Inside a robot's welded aluminium hull, a 0.45 kg motor controller needs a seat that also carries its heat to the hull's front bulkhead. Measure from that wall's inner face and the hull's centre plane: the controller is centred 100 mm behind the wall, with a foot of 112 x 128 mm (the longer side runs away from the wall) and four M4 screws at ±50 mm across and ±58 mm along, 10 mm long through a 4 mm flange. Its underside lies 13 mm above an electronics tray that slides out to the rear, and screw heads on the tray stand 5 mm high and must pass beneath. Allow for 10 g jolts. We need 40 a year.

Only 8 mm lies between the passing screw heads and the controller. A 6 mm plate leaves 2 mm of air, and the M4 screws end flush with its underside, so nothing hangs down to catch the drawer.

I laser-cut it from 6061, which conducts well and welds to the wall. The pad is 120 x 136 mm, a little larger than the foot. An 80 mm wide neck bridges the 32 mm from pad to wall, at 0.032/(167 x 0.08 x 0.006) = 0.4 K/W. A bolted joint would add a contact gap in the heat's way.

At 10 g the controller puts 44 N x 0.1 m = 4.4 N m on the weld line, and the shelf's own weight adds 2.7 N m. Over 80 x 6 mm that is about 15 MPa, so the plate needs no ribs. The four M4 holes are tapped straight through.

CAD program (OpenSCAD, mm):

```openscad
// Amplifier shelf. It leads the heat of the amplifier, the motor controller, to the hull.
// x = 0 is the hull's centre plane, y = -205 the wall's inner face with the rear toward +y, and z = 338 the top of the electronics tray.

$fn = 96;
eps = 0.01;

WALL = 10;
STEP_Y = -215;
BELLY_Z = 146;
FLOOR_T = 10;
FLOOR_Z = BELLY_Z + FLOOR_T;
GASKET = 2;
DRAWER_Z = FLOOR_Z + 2;
BATTERY = [197, 165, 170];
BATTERY_Z = DRAWER_Z + 2;
BATTERY_TOP = BATTERY_Z + BATTERY[2];
TRAY_Z = BATTERY_TOP + GASKET + 6;
AMPLIFIER_Z = TRAY_Z + 13;
AMPLIFIER_Y = -105;
AMPLIFIER_SCREW_D = 4;
SHELF_T = 6;

module rect(u0, u1, v0, v1, radius = 0) {
    translate([u0 + radius, v0 + radius])
        offset(r = radius)
            square([u1 - u0 - 2 * radius, v1 - v0 - 2 * radius]);
}

// Tapped holes for the amplifier's screws, through the shelf.
module tapped_holes() {
    for (x = [-50, 50], y = [-58, 58])
        translate([x, AMPLIFIER_Y + y, AMPLIFIER_Z - SHELF_T - eps])
            cylinder(d = AMPLIFIER_SCREW_D, h = SHELF_T + 2 * eps);
}

difference() {
    translate([0, 0, AMPLIFIER_Z - SHELF_T])
        linear_extrude(height = SHELF_T)
            union() {
                rect(-40, 40, STEP_Y + WALL, AMPLIFIER_Y);
                rect(-60, 60, AMPLIFIER_Y - 68, AMPLIFIER_Y + 68, 6);
            }
    tapped_holes();
}
```
